We need the fan wheel for a refrigerator fan, 100,000 a year. Datum is the free end of the motor shaft, which should finish flush with the hub.

The shaft is plain, 2.98 mm across, and turns at about 2,500 rpm, anticlockwise seen from the front. Air must go back over the motor; the torque is 3.5 N mm. The wheel runs in a throat whose bore is 103 mm at 22 mm behind the datum and widens to 103.8 mm at 2 mm ahead of it. Struts and the motor's dome begin 16 mm behind the datum; a grille stands 8 mm ahead. The shaft floats 0.15 mm each way.

It is pushed on by hand as the last step, and the push lands on small plastic thrust washers, so keep it below 70 N. It must come off again. It works at -30 to +40 C, often wet, with ice at times.

Polypropylene is cheap, light and takes up no water, so the tip gap stays put; the grade must stay tough at -30 C. The wheel is injection moulded.

At 100 mm across, it clears the throat by 1.7 mm at the blades' trailing corners. Four blades, 32 mm wide and 1.7 mm thick, rise 13 mm from trailing to leading edge, with a camber of 3 mm. They don't overlap in plan, so two mould halves form them without slides. They reach 5 mm ahead of the datum, 3 mm short of the grille. The hub ends 3 mm before the dome.

A solid press fit would vary too much for a hand push. The 7 mm boss is instead slit into four fingers, bored 2.9 mm, 0.08 mm tight on the shaft. A spring ring of 0.65 mm wire over them sets the grip: an estimated 23 N to slide along the shaft, and slip only near 32 N mm, nine times the torque. Ribs tie the boss to the 31 mm hub.

Getting onto the shaft takes more, and sets the ring's wire: the shaft must first wedge the fingers open at the bore's lead-in, which leans 27 degrees. A ring of 0.8 mm wire closes them with about 220 N. At the lead-in, further from the fingers' roots than the ring, the shaft then meets about 125 N; with friction of 0.21 the push is 125 x (0.5 + 0.21) / (1 - 0.5 x 0.21) = 99 N, which misses the 70 N limit by about 30 N. Wire of 0.65 mm, wound to the same bore, has 0.46 of that squeeze, about 100 N, so the push is 0.46 x 99 = 46 N.

The ring is a piece of its own. Its designer is asked for three turns of 0.65 mm wire, wound to a bore of 6.6 mm, 0.4 mm under the boss. The model below is the wheel alone; its boss suits this ring.

The part in FreeCAD (millimetres):

```python
"""Impeller. The high, flat edge of each blade leads; the air goes down over the motor. It is pushed on until the shaft is flush with the hub.
Heights run forward along the shaft, whose free end, the datum, is at z = 40."""

import FreeCAD as App
import Part
from FreeCAD import Vector
from math import radians, sin, tan

DRAFT, FINE_DRAFT, SHUT_OFF = 1, 0.5, 3
DOME = 24
FAN_D, BLADES, BLADE_W, BLADE_T = 100, 4, 32, 1.7
LEAD_Z, TRAIL_Z, CAMBER = 45, 32, 3
CREASE_X, ROOT_X, ROOT_W, ROOT_T, ROOT_LEAD_Z, ROOT_CAMBER = 20.5, 10, 17.5, 2.6, 35.5, 0.5
HUB_D, HUB_TOP, HUB_EDGE = 31, 40, 0.8
RECESS_D, RECESS_DEPTH = 6, 1.5
HUB_END, HUB_WALL, HUB_BOSS_D, HUB_BORE, HUB_RIB_T, HUB_RIB_H, HUB_STEP = 27, 1.6, 7, 3.05, 1, 4, 0.35
GRIP_BORE, GRIP_L, SLIT_W, SLIT_L = 2.9, 4.5, 1, 7  # the boss ends in four fingers, 0.08 tight on the shaft

ORIGIN, AXIS = Vector(0, 0, 0), Vector(0, 0, 1)


def lean(height, angle=DRAFT):
    return height * tan(radians(angle))


def section(*corners):
    """A polygon; a third number rounds that corner."""
    points = [Vector(c[0], 0, c[1]) for c in corners]
    bends = []
    for i, corner in enumerate(corners):
        point = points[i]
        if len(corner) < 3:
            bends.append([point])
            continue
        radius = corner[2]
        back = (points[i - 1] - point).normalize()
        ahead = (points[(i + 1) % len(points)] - point).normalize()
        half = back.getAngle(ahead) / 2
        inward = (back + ahead).normalize()
        bends.append([
            point + back * (radius / tan(half)),
            point + inward * (radius / sin(half) - radius),
            point + ahead * (radius / tan(half)),
        ])
    edges = []
    for bend, following in zip(bends, bends[1:] + bends[:1]):
        if len(bend) == 3:
            edges.append(Part.Arc(*bend).toShape())
        edges.append(Part.makeLine(bend[-1], following[0]))
    return Part.Wire(edges)


def turned(*corners, seam=0):
    """The solid that a section of (radius, height) sweeps about z, with its seam at the given angle."""
    return Part.Face(section(*corners)).revolve(ORIGIN, AXIS, 360).rotated(ORIGIN, AXIS, seam)


def along_blade(outline):
    """A solid whose section follows a blade: it widens from the root to the crease, and runs on straight."""
    root, crease = [
        outline(
            x,
            [(-width / 2, TRAIL_Z), (0, (TRAIL_Z + lead) / 2 + camber), (width / 2, lead)],
            thick,
        )
        for x, width, thick, lead, camber in (
            (ROOT_X, ROOT_W, ROOT_T, ROOT_LEAD_Z, ROOT_CAMBER),
            (CREASE_X, BLADE_W, BLADE_T, LEAD_Z, CAMBER),
        )
    ]
    inner = Part.makeLoft([root, crease], True, True)
    return inner.fuse(Part.Face(crease).extrude(Vector(FAN_D, 0, 0)))


def blade_section(x, line, thick):
    """The line is the upper face: trailing edge, middle, leading edge."""
    upper = [Vector(x, y, z) for y, z in line]
    under = [Vector(x, y, z - thick) for y, z in line]
    return Part.Wire([
        Part.Arc(upper[0], upper[1], upper[2]).toShape(),
        Part.makeLine(upper[2], under[2]),
        Part.Arc(under[2], under[1], under[0]).toShape(),
        Part.makeLine(under[0], upper[0]),
    ])


def below_section(x, line, thick):
    """The room under a blade, down past the end of the hub."""
    middle = [Vector(x, y + way * 0.2, z - thick / 2) for (y, z), way in zip(line, (-1, 0, 1))]
    feet = [Vector(x, p.y + way * lean(p.z - DOME, SHUT_OFF + 1), DOME) for p, way in zip(middle[::2], (-1, 1))]
    return Part.Wire([
        Part.Arc(middle[0], middle[1], middle[2]).toShape(),
        Part.makeLine(middle[2], feet[1]),
        Part.makeLine(feet[1], feet[0]),
        Part.makeLine(feet[0], middle[0]),
    ])


def drafted_bar(x, length, width, z, height):
    """A bar along x that starts at x and narrows from z over the height."""
    wide, narrow = width / 2, width / 2 - lean(abs(height), FINE_DRAFT)
    end = Part.makePolygon([
        Vector(x, -wide, z),
        Vector(x, wide, z),
        Vector(x, narrow, z + height),
        Vector(x, -narrow, z + height),
        Vector(x, -wide, z),
    ])
    return Part.Face(end).extrude(Vector(length, 0, 0))


hub, roof, height = HUB_D / 2, HUB_TOP - HUB_WALL, HUB_TOP - HUB_END
boss, bore, grip = HUB_BOSS_D / 2, HUB_BORE / 2, GRIP_BORE / 2

blade = along_blade(blade_section).common(
    Part.makeCylinder(FAN_D / 2, 2 * LEAD_Z).rotated(ORIGIN, AXIS, 180)
)

# under a blade the hub's draft runs the other way
skirt = along_blade(below_section).common(
    turned((0, HUB_END), (hub + HUB_STEP, HUB_END), (hub + HUB_STEP + lean(LEAD_Z - HUB_END), LEAD_Z), (0, LEAD_Z), seam=180)
)

impeller = turned((0, HUB_END), (hub + lean(height), HUB_END), (hub, HUB_TOP, HUB_EDGE), (0, HUB_TOP))
for part in (skirt, blade):
    for i in range(BLADES):
        impeller = impeller.fuse(part.rotated(ORIGIN, AXIS, i * 360 / BLADES))

impeller = impeller.cut(
    turned((boss, HUB_END), (hub - HUB_WALL + lean(height), HUB_END), (hub - HUB_WALL, roof, 0.8), (boss + lean(height), roof, 0.8),
           (boss, HUB_END + GRIP_L - 0.1))
)

# bevel round the end of the boss
impeller = impeller.cut(
    turned((boss - 0.4, HUB_END), (boss + 0.4, HUB_END), (boss + 0.4, HUB_END + 1.6), seam=45)
)

rib = drafted_bar(boss - HUB_WALL / 2, hub - boss, HUB_RIB_T, roof, -HUB_RIB_H)
for i in range(BLADES):
    impeller = impeller.fuse(rib.rotated(ORIGIN, AXIS, i * 360 / BLADES))

impeller = impeller.cut(
    turned((0, HUB_END), (grip + 0.4, HUB_END), (grip, HUB_END + 0.8), (grip, HUB_END + GRIP_L), (bore, HUB_END + GRIP_L + 1), (bore, HUB_TOP - RECESS_DEPTH),
           (RECESS_D / 2 - 0.6, HUB_TOP - RECESS_DEPTH), (RECESS_D / 2, HUB_TOP), (0, HUB_TOP), seam=45)
)

slit = drafted_bar(-boss - 1, HUB_BOSS_D + 2, SLIT_W + 2 * lean(SLIT_L, FINE_DRAFT), HUB_END, SLIT_L)
for angle in (45, 135):
    impeller = impeller.cut(slit.rotated(ORIGIN, AXIS, angle))

result = impeller.removeSplitter()
Part.show(result)
```
